One bearing of a robot's wrist is greased for life, and its outer side needs closing round a shaft that swings ±120°. Heights are from the housing's side face. The housing has a 164 mm bore, 3 mm deep, with four M5 threads on a 152 mm circle; the 125 mm bearing stands 3 mm up out of its floor, level with the side face. The shaft has a 105 mm running track from 0.5 to 4 mm above the face. A standard lip seal, 105 × 130 × 12 mm, is to run there with its lip inward. A moving cable loop passes 16 mm above the face. There is no load beyond pressing in the seal. Yearly need: 300.

The seal's lip must land on a track only 3.5 mm wide, so the seal has to sit wholly above the housing. I give the cover a raised collar. Its 130 mm pocket ends at a lip 13 mm above the side face, and the seal pressed against that lip runs at 1.5 to 3 mm, on the track. The top is at 15 mm, 1 mm under the cables. That is tight, but the seal's width leaves little choice.

The flange is 7 mm thick and 163.94 mm across. It centres in the 164 mm bore, so the seal runs true to the shaft. Four 5.5 mm holes take the screws, whose heads just clear the 140 mm collar. The opening is 109 mm, 2 mm a side outside the track.

With no load to carry, aluminium 6061 will do. It is turned from tube, since the middle is empty, then drilled and anodised.

The model, in OpenSCAD:

```openscad
// Bearing cover.

$fn = 360;

PLAY = 0.06;  // off the diameter of a pilot or a journal
CLEAR = 5.5;  // M5
BEARING_COVER_D = 164;
BEARING_COVER_SEAT = -3;
BEARING_COVER_T = 7;
GREASE_SEAL_TOP = 13;
GREASE_SEAL = [105, 130, 12];

COLLAR_R = GREASE_SEAL[0] / 2;
COVER_BORE_R = GREASE_SEAL[1] / 2;
COVER_FLANGE_Z = BEARING_COVER_SEAT + BEARING_COVER_T;

PILOT_R = (BEARING_COVER_D - PLAY) / 2;
HUB_R = COVER_BORE_R + 5;
LIP_R = COLLAR_R + 2;
TOP = GREASE_SEAL_TOP + 2;
SCREW_PCD = BEARING_COVER_D - 12;
EDGE = 0.5;  // chamfers of the outside corners
eps = 1;

// A turned profile with its square outside corners chamfered.
module blank() {
    rotate_extrude()
        polygon([
            [COVER_BORE_R, BEARING_COVER_SEAT + EDGE],
            [COVER_BORE_R + EDGE, BEARING_COVER_SEAT],
            [PILOT_R - EDGE, BEARING_COVER_SEAT],
            [PILOT_R, BEARING_COVER_SEAT + EDGE],
            [PILOT_R, COVER_FLANGE_Z - EDGE],
            [PILOT_R - EDGE, COVER_FLANGE_Z],
            [HUB_R, COVER_FLANGE_Z],
            [HUB_R, TOP - EDGE],
            [HUB_R - EDGE, TOP],
            [LIP_R + EDGE, TOP],
            [LIP_R, TOP - EDGE],
            [LIP_R, GREASE_SEAL_TOP + EDGE],
            [LIP_R + EDGE, GREASE_SEAL_TOP],
            [COVER_BORE_R, GREASE_SEAL_TOP]
        ]);
}

module screw_holes() {
    for (k = [0 : 3])
        rotate([0, 0, 45 + 90 * k])
            translate([SCREW_PCD / 2, 0, BEARING_COVER_SEAT - eps])
                cylinder(d = CLEAR, h = BEARING_COVER_T + 2 * eps);
}

difference() {
    blank();
    screw_holes();
}
```
